The upper leg of a plush-covered robot is a flat metal case. Something soft must lie on its outer face, so that the fur sleeve looks like a leg and a child's hand doesn't meet a hard plate.

Positions are from the hip axis, x toward the knee at 213 mm:
- The face is flat. Its hip end is round, with a 51.5 mm radius about the hip axis, and it narrows to about 50 mm midway, from y = -14 to 37.
- Five M3 case screws lie in it, in 6 mm recesses: three round the hip at (0, 47), (-47, 0) and (0, -47), and two at (106, 4) and (136, -9.5); a hex key must reach them with the pad in place.
- The pad is glued on. At (58, 0) an 8 mm shaft of the knee's drive turns in an open bush, its end 0.5 mm below the face.
- The knee's screw, with a 9.5 mm head at x = 213, stays uncovered.
- Over most of the face the sleeve leaves at least 15 mm.
- Left and right legs are mirror images; one part for all is wanted, 240 a year.

A flat face needs only a flat pad, so this one is laser-cut from 10 mm foam sheet, with no mould. It stays within the 15 mm under the sleeve. The glue must stay off a 20 mm circle round the shaft end at (58, 0), or it can bind the knee's drive.

The outline is arcs joined by straight lines: 41 mm radius round the hip axis, 38 mm at x = 75, 28 mm at x = 170. It tapers like a leg. At the narrow middle of the case it is about 64 mm wide: it overhangs the hollow edge by 18 mm, but from there to the knee it leaves a strip of 4 to 10 mm bare along the other edge, with only the sleeve over it. It ends at x = 198, 10 mm before the knee screw's head.

The arc round the hip axis is there because the case begins at x = -51.5. A pad that began with the arc at x = 75 would start only at x = 37, and 88.5 mm of hard plate would have only the fur over it. The 41 mm radius stays 3 mm clear of the recesses of the three screws there, and leaves a rim of about 10 mm bare, with only the sleeve over it.

Two 10 mm holes let the key through to the two case screws under the pad. They lie off the centreline, but the sheet has no front or back: turned over, the same pad fits the other side's legs.

The model, in CadQuery:

```python
"""Thigh pad. The two thigh screws under it are reached through its holes."""

import math
import cadquery as cq

THIGH_SCREWS = [(106, 4), (136, -9.5)]
THIGH_PAD, THIGH_PAD_T, PAD_HOLE = [(0, 0, 41), (75, 0, 38), (170, 0, 28), (75, 0, 38)], 10, 10  # from the hip to the knee and back


def belt(circles):
    """The closed outline that runs anticlockwise round circles (x, y, radius); a negative radius is a hollow."""
    spans = []
    for (x, y, r), (u, v, s) in zip(circles, circles[1:] + circles[:1]):
        angle = math.atan2(v - y, u - x) + math.asin((r - s) / math.hypot(u - x, v - y))
        dx, dy = math.sin(angle), -math.cos(angle)
        spans.append(((x + dx * r, y + dy * r), (u + dx * s, v + dy * s)))
    outline = cq.Workplane("XY").moveTo(*spans[0][0])
    for (_, b), (c, _) in zip(spans, spans[1:] + spans[:1]):
        outline = outline.lineTo(*b).tangentArcPoint(c, relative=False)
    return outline.close()


result = (
    belt(THIGH_PAD)
    .pushPoints(THIGH_SCREWS)
    .circle(PAD_HOLE / 2)
    .extrude(THIGH_PAD_T / 2, both=True)
)
```
